- Carries the turning yoke of a stage light; all leads to the yoke pass through it.
- Datum z = 0: top of the upper bearing, z upward.
- Two 6005 bearings (bore 25, inner ring 32 outside) at z = −12 to 0 and −34 to −22, with a spacer between. The shaft must hold both, also upside down.
- A loose stop ring, bore 30.4, lies round it at z = 2 to 4.
- Belt pulley: bore 30.1, upper face at z = 19.5, four M3 screws from below on a 39 mm circle at 0, 90, 180 and 260°.
- Yoke plate: underside at z = 29.5, 2.5 thick, hole 22.2, four M4 screws from above on a 35 mm circle at 55, 135, 225 and 315°.
- Leads: a 13 mm bundle that twists 270° each way, in bushes with 0.5 mm walls and 1 mm flanges; nothing above z = 32.
- Load: 28 N m bending at the upper bearing, 12 N m torque.
- 2,000 a year.

Everything here is round and concentric, so I turn it from free-cutting steel bar in two set-ups, then drill and tap the flange.

The bore is 18 mm; with bushes in, 17 mm remain for the 13 mm bundle. On the 25 mm bearing seat the bending stress is 28,400 N mm / 1,122 mm³ = 25 MPa, so the wide bore costs nothing.

Above the bearings the shaft steps to 30 mm. That shoulder rests on the upper inner ring, and the same diameter centres stop ring and pulley. Below the lower bearing a groove of 23.9 mm takes a circlip, which holds the shaft when the light hangs upside down.

The flange is 45 mm across and 10 mm thick, tapped through for both screw circles: the pulley from below, the yoke from above. One hole in each circle is out of step, so each part fits only one way. A 22 mm spigot centres the yoke and ends at z = 31, which leaves 1 mm for the bush's flange.

The model, in FreeCAD:

```python
"""Pan shaft. The top of the upper bearing, z = 0 in the brief, lies at z = 80 here."""

import math
import FreeCAD as App
import Part
from FreeCAD import Vector

YOKE_Z = 109.5
FRAME_T = 2.5
BRIDGE_Z = 80
LINER_FLANGE = (1.3, 1)
PULLEY_W = 8
PULLEY_Z = 11.5
PAN_BEARING = (25, 47, 12, 32)
PAN_CLIP = (23.9, 1.2, 1.3)
SEAT_FIT = 0.01
PAN_SPACER_L = 10
PAN_BORE, PAN_NECK, PAN_FLANGE_D, PAN_SPIGOT, PAN_PULLEY_PCD, YOKE_PCD = 18, 30, 45, 22, 39, 35
PAN_PULLEY_ANGLES = (0, 90, 180, 260)
YOKE_ANGLES = (55, 135, 225, 315)


def polar(r, angle):
    return r * math.cos(math.radians(angle)), r * math.sin(math.radians(angle))


def turned(profile):
    """A profile of (radius, height) revolved about Z."""
    points = [Vector(x, 0, z) for x, z in profile]
    face = Part.Face(Part.makePolygon(points + points[:1]))
    return face.revolve(Vector(0, 0, 0), Vector(0, 0, 1), 360)


UPPER_BEARING_Z = BRIDGE_Z - PAN_BEARING[2]
LOWER_BEARING_Z = UPPER_BEARING_Z - PAN_SPACER_L - PAN_BEARING[2]
PAN_FLANGE_Z, FRAME_TOP = BRIDGE_Z + PULLEY_Z + PULLEY_W, YOKE_Z + FRAME_T
PAN_PULLEY_SCREWS = [polar(PAN_PULLEY_PCD / 2, a) for a in PAN_PULLEY_ANGLES]
YOKE_SCREWS = [polar(YOKE_PCD / 2, a) for a in YOKE_ANGLES]
PAN_TIP_Z, PAN_TOP_Z = LOWER_BEARING_Z - 3.5, FRAME_TOP - LINER_FLANGE[1]

r, neck, flange, bore, spigot = (PAN_BEARING[0] + SEAT_FIT) / 2, PAN_NECK / 2, PAN_FLANGE_D / 2, PAN_BORE / 2, PAN_SPIGOT / 2
groove = (LOWER_BEARING_Z - PAN_CLIP[2], LOWER_BEARING_Z)
shaft = turned([(bore + 1, PAN_TIP_Z), (r - 1, PAN_TIP_Z), (r, PAN_TIP_Z + 1), (r, groove[0]), (PAN_CLIP[0] / 2, groove[0]), (PAN_CLIP[0] / 2, groove[1]),
                (r, groove[1]), (r, BRIDGE_Z), (neck - 0.5, BRIDGE_Z), (neck, BRIDGE_Z + 0.5), (neck, PAN_FLANGE_Z), (flange, PAN_FLANGE_Z), (flange, YOKE_Z),
                (spigot, YOKE_Z), (spigot, PAN_TOP_Z - 0.5), (spigot - 0.5, PAN_TOP_Z), (bore + 0.8, PAN_TOP_Z), (bore, PAN_TOP_Z - 0.8), (bore, PAN_TIP_Z + 1)])
for d, places in ((4, YOKE_SCREWS), (3, PAN_PULLEY_SCREWS)):
    for x, y in places:
        shaft = shaft.cut(Part.makeCylinder(d / 2, YOKE_Z - PAN_FLANGE_Z, Vector(x, y, PAN_FLANGE_Z)))

result = shaft
Part.show(result)
```
